Please design the double gear between a motor's worm and a clutch gear, in the lifting drive of a toy car.

Datum: the gear's axis is x, and x = 0 is the plane of the worm's axis.
- Worm: acetal, one start, module 0.5, pitch radius 3 mm, 11.75 mm below the axis. We need 35:1 here.
- Clutch gear: acetal, 45 teeth, module 0.5, profile shift -0.5, addendum factor 1.1, from x 3 to 8.5, on a parallel axis 13.75 mm away. We need 4.5:1. Its tips come within 2.2 mm of your axis. When the clutch slips, this gear slides up to 0.7 mm toward -x, against the spring. Its shaft has 0.3 mm of end play each way.
- On that same axis, a spring 7.2 mm across lies from x -11 to 3.
- Fixed steel pin, 2 mm across. The bearing walls' inner faces are at x -4.3 and 9.1.

The worm runs at up to 13,000 rpm. When the clutch slips, it takes 0.2 N m. The gear runs greased and indoors. 100,000 a year.

The ratios and centre distances call for 35 and 10 teeth of module 0.5. One moulding carries both. I choose PA6, as both mating gears are acetal and like plastics wear each other faster.

The wheel's teeth are 3 mm wide and straight, so that wheel and pinion leave the mould in one pull. Against the worm's slant they bear only near their middle. At a tip radius of 9.25 mm the wheel passes the spring with 0.9 mm to spare.

The pinion is the weak point. A profile shift of 0.5 thickens its teeth and leaves 1 mm of wall over the bore. At slip it carries 0.2 N m / 11.25 mm = 18 N on 3.7 mm of shared width, about 30 MPa. A 7 mm shroud supports the foot of its teeth and ends 0.9 mm short of the clutch gear at rest. At slip that gap shrinks to 0.2 mm, and end play can close it, so the two may rub. They can't jam: the clutch gear comes no further than x 2.0, and the shroud can give way to x 1.9.

Hubs fill the space between the walls, less 0.2 mm at each end. The one beside the clutch gear is 4 mm across, to clear its tips. The bore is 2.12 mm, as more play would spoil a mesh this small.

CAD program (CadQuery, mm):

```python
"""Worm wheel. The gear's axis, x in the brief, is z here, with the same zero and direction."""

import math
import cadquery as cq

CLOSE_PLAY = 0.12
PIN_D = 2


def tan(degrees):
    return math.tan(math.radians(degrees))


def polar(r, degrees):
    return r * math.cos(math.radians(degrees)), r * math.sin(math.radians(degrees))


FINE = 0.5
PRESSURE_ANGLE, BACKLASH, TIP_LAND = 20, 0.12, 0.18
THRUST = 0.2
WORM_WHEEL_T = 35
WORM_PINION_T = 10
WORM_PINION_SHIFT = 0.5
LONG_TEETH = 1.1
WORM_SEATS = -4.3, 9.1  # inner faces of the worm wheel's bearing walls
WORM_PINION_X = 2.1, 6.7  # its pinion's teeth bear 30 MPa when the clutch slips


def toothed(module, teeth, shift=0, thinning=BACKLASH / 2, addendum=1):
    """An involute gear's outline, with a tooth on +x and rounded roots; tips that would come to a point are cut back."""
    pitch = module * teeth / 2
    base, tip, root = pitch * math.cos(math.radians(PRESSURE_ANGLE)), pitch + (addendum + shift) * module, pitch - (addendum + 0.25 - shift) * module
    thickness = module * (math.pi / 2 + 2 * shift * tan(PRESSURE_ANGLE)) - thinning
    involute = lambda r: math.sqrt(max((r / base) ** 2 - 1, 0)) - math.acos(min(base / r, 1))
    half = lambda r: thickness / 2 / pitch + involute(pitch) - involute(r)
    while 2 * tip * half(tip) < TIP_LAND:
        tip -= 0.01
    low = max(base, root + 0.25 * module)
    foot, middle, top = [(r, math.degrees(half(r))) for r in (low, (low + tip) / 2, tip)]
    at = lambda corner, side, step: polar(corner[0], 360 * step / teeth + side * corner[1])
    outline = cq.Workplane("XY").moveTo(*at(foot, -1, 0))
    for k in range(teeth):
        outline = (
            outline.threePointArc(at(middle, -1, k), at(top, -1, k))
            .lineTo(*at(top, 1, k))
            .threePointArc(at(middle, 1, k), at(foot, 1, k))
            .threePointArc(at((root, 180 / teeth), 1, k), at(foot, -1, k + 1))
        )
    return outline.close()


def teeth_of(module, teeth, z0, z1, **form):
    return toothed(module, teeth, **form).extrude(z1 - z0).translate((0, 0, z0))


def hub(d, z0, z1):
    return cq.Workplane("XY", origin=(0, 0, z0)).circle(d / 2).extrude(z1 - z0)


def bore(d, z0, z1):
    """A through bore with a lead-in at both ends."""
    profile = [(0, z0 - 0.1), (d / 2 + 0.3, z0 - 0.1), (d / 2, z0 + 0.2), (d / 2, z1 - 0.2), (d / 2 + 0.3, z1 + 0.1), (0, z1 + 0.1)]
    return cq.Workplane("XZ").polyline(profile).close().revolve(360, (0, 0), (0, 1))


start, end = WORM_SEATS[0] + THRUST, WORM_SEATS[1] - THRUST
result = (
    teeth_of(FINE, WORM_WHEEL_T, -1.5, 1.5)
    .union(teeth_of(FINE, WORM_PINION_T, 1.5, WORM_PINION_X[1], shift=WORM_PINION_SHIFT, thinning=0, addendum=LONG_TEETH))
    # hubs, and a shroud at the pinion's foot
    .union(hub(4.4, start, 0))
    .union(hub(4, 0, end))
    .union(hub(7, 0, WORM_PINION_X[0]))
    .cut(bore(PIN_D + CLOSE_PLAY, start, end))
)
```
